The top of an outboard's leg, where the motor's leads enter. The user also lifts the leg by it. Datum: its lower face.

- The leg is a tube, 28.3 mm outside and 19 mm inside; its end lies 50 mm up. Two M6 dog screws, at 22 and 38 mm, enter seats in its front, midway between the two leads' directions.
- Two leads of 5.5 mm arrive level from the front, a quarter turn apart, through M12 glands, and go down inside the tube.
- A screwed cap closes the top. Its plug reaches 9 mm down: an 81 x 2.5 mm O-ring in the first 3 mm, then an M84 x 1.5 thread.
- When the leg is dropped, the lower face lands on a rubber ring, 27.5 mm inside and 40 mm outside.
- Spray, salt water, sun. No limit on room above.
- 60 a year.

Everything but the side holes is round, so at this volume I turn it from 6061 bar and need no pattern.

The head is a cup on a neck, 114 mm high. The neck is bored 28.6 mm, which leaves a film of sealant round the leg, and a ledge at 50 mm stops the tube. Outside, the neck widens upward, so the dog screws find 5.5 and 7 mm of wall for their threads.

The leads must turn from level to straight down. The cup is 82.4 mm wide inside for that, with a cone that guides them to a 22 mm hole above the tube. The glands sit at 94 mm, below the cap's thread, each on a 19 mm spot face cut into the round wall so that its seal lies flat.

The outside is 94 mm at the top, which leaves 5 mm behind the thread. An 86 mm recess above it takes the O-ring. The flare under the cup gives the hand a hold for lifting.

CAD program (build123d, mm):

```python
"""Head."""

import math
from build123d import *

LEG_FIT = 28.6
HEAD_SOCKET, HEAD_H, HEAD_R, HEAD_GLAND_Z, HEAD_FLAT, HEAD_SCREW_ZS = 50, 114, 47, 94, 46, (22, 38)
HEAD_TURN = 45
GLAND_SEAT = 19.05
CAP_THREAD = 84
CAP_PLUG = 9
HEAD_OUTSIDE = [(17, 0), (17.6, 0.6), (22.5, 48, 12), (HEAD_R, 82, 4), (HEAD_R, HEAD_H - 0.5), (HEAD_R - 0.5, HEAD_H)]
HEAD_CUP = [(43.5, HEAD_H), (43, HEAD_H - 0.9), (43, HEAD_H - 3.3), (41.2, HEAD_H - 4), (41.2, 85), (19, 56), (11, 56)]
HEAD_NECK = [(LEG_FIT / 2 + 0.5, 0), (LEG_FIT / 2, 0.5), (LEG_FIT / 2, HEAD_SOCKET), (11, HEAD_SOCKET)]


def line_through(rows, close=False):
    """A wire of straights through rows (u, v, corner radius)."""
    points, edges, count = [Vector(r[0], r[1]) for r in rows], [], len(rows)
    corners = []
    for k, (p, row) in enumerate(zip(points, rows)):
        radius = row[2] if len(row) > 2 and (close or 0 < k < count - 1) else 0
        if not radius:
            corners.append((p, None, p))
            continue
        a, b = (points[k - 1] - p).normalized(), (points[(k + 1) % count] - p).normalized()
        half = math.radians(a.get_angle(b)) / 2
        corners.append((p + a * radius / math.tan(half), p + (a + b).normalized() * radius * (1 / math.sin(half) - 1), p + b * radius / math.tan(half)))
    for k, (start, middle, end) in enumerate(corners):
        if middle is not None:
            edges.append(Edge.make_three_point_arc(start, middle, end))
        if (close or k < count - 1) and (corners[(k + 1) % count][0] - end).length > 1e-6:
            edges.append(Edge.make_line(end, corners[(k + 1) % count][0]))
    return Wire(edges)


def outline(rows, grow=0):
    """The face inside rows (u, v, corner radius), grown all round by grow."""
    area = sum(a[0] * b[1] - b[0] * a[1] for a, b in zip(rows, rows[1:] + rows[:1]))
    rows = rows if area > 0 else rows[::-1]
    moved = []
    for before, row, after in zip(rows[-1:] + rows[:-1], rows, rows[1:] + rows[:1]):
        a, b = (Vector(row[:2]) - Vector(before[:2])).normalized(), (Vector(after[:2]) - Vector(row[:2])).normalized()
        p = Vector(row[:2]) + Vector(a.Y + b.Y, -a.X - b.X) * (grow / (1 + a.dot(b)))
        radius = row[2] if len(row) > 2 else 0
        moved.append((p.X, p.Y, radius and radius + math.copysign(1, a.cross(b).Z) * grow))
    return Face(line_through(moved, close=True))


def turned(rows, mode=Mode.ADD):
    """Revolves rows (radius, z, corner radius) about z."""
    revolve(Plane.XZ * outline(rows), Axis.Z, mode=mode)


def boss(at, along, d, length, mode=Mode.ADD):
    add(Solid.make_cylinder(d / 2, length, Plane(at, z_dir=along)), mode=mode)


def hole(at, along, d, depth):
    boss(at, along, d, depth, Mode.SUBTRACT)


X, Y, Z = Vector(1, 0, 0), Vector(0, 1, 0), Vector(0, 0, 1)
HEAD_SCREW_WAY = Y.rotate(Axis.Z, -HEAD_TURN)

with BuildPart() as part:
    turned(HEAD_OUTSIDE + HEAD_CUP + HEAD_NECK[::-1])
    hole((0, 0, HEAD_H), -Z, CAP_THREAD, CAP_PLUG + 1.5)
    for way in (X, Y):
        hole(Z * HEAD_GLAND_Z + way * HEAD_FLAT, way, GLAND_SEAT, 2)
        hole(Z * HEAD_GLAND_Z, way, 12, HEAD_R)
    for z in HEAD_SCREW_ZS:
        hole(Z * z, HEAD_SCREW_WAY, 6, HEAD_R)

result = part.part
```
